- Rear wall of a vacuum oven's chamber; four tubes pass through it.
- It closes a shell 305 wide and 280 high outside, with corners of 14.5 and walls of 2.5, and seals to it.
- Positions from the middle, seen from the front, x right and z up:
  - pump tube, 10 outside: x −119, z 100
  - gauge tube, 6 outside: x 76.5, z −82
  - vent tube, 6 outside: x 42, z −82
  - probe tube, 6 outside: x 110, z 15
- Two ribs, 28 wide, cross the outside at z 46 and −46.
- Atmosphere outside, vacuum inside, at up to about 300 °C, with water vapour.
- 2,000 a year.

With the ribs in place the widest free strip lies above and below them, 77.5 mm from rib to shell. A plate 2.5 thick then sees 0.101 x 77.5² / (2 x 2.5²) = 49 MPa, under half the yield of hot 304. That is the same stock and thickness as the shell, so the edges melt evenly in the seam.

I make it a flat blank, 305 x 280 with 14.5 corners, cut on the laser. It covers the shell's end instead of fitting inside, so the seam runs round the outside, where the torch reaches it and nothing needs fitting.

The holes are 10.1 and 6.1, just 0.1 over the tubes. That keeps the gap small for a vacuum-tight TIG weld and holds the tubes in place meanwhile. The plate is passivated with the chamber.

The part in OpenSCAD (millimetres):

```openscad
// Chamber back, lying flat with its inner face up: y here is the brief's z.

$fn = 96;

room_w = 300;
room_h = 275;
room_r = 12;
wall = 2.5;
shell_w = room_w + 2 * wall;
shell_h = room_h + 2 * wall;
shell_r = room_r + wall;
valve = [-162, 88];
vent = [42, 137];
gauge = [76.5, 88];
cap_end = 29;
elbow_rise = 14;
suction_x = valve[0] + cap_end + elbow_rise;
line_d = 10;
bleed_d = 6;

// on the chamber's back
suction_port = [suction_x, 100];
gauge_port = [gauge[0], -82];
vent_port = [vent[0], -82];
sensor_port = [110, 15];

module rounded_rectangle(w, h, r) {
    offset(r = r)
        square([w - 2 * r, h - 2 * r], center = true);
}

linear_extrude(height = wall)
    difference() {
        rounded_rectangle(shell_w, shell_h, shell_r);
        translate(suction_port)
            circle(r = line_d / 2 + 0.05);
        for (port = [gauge_port, vent_port, sensor_port])
            translate(port)
                circle(r = bleed_d / 2 + 0.05);
    }
```
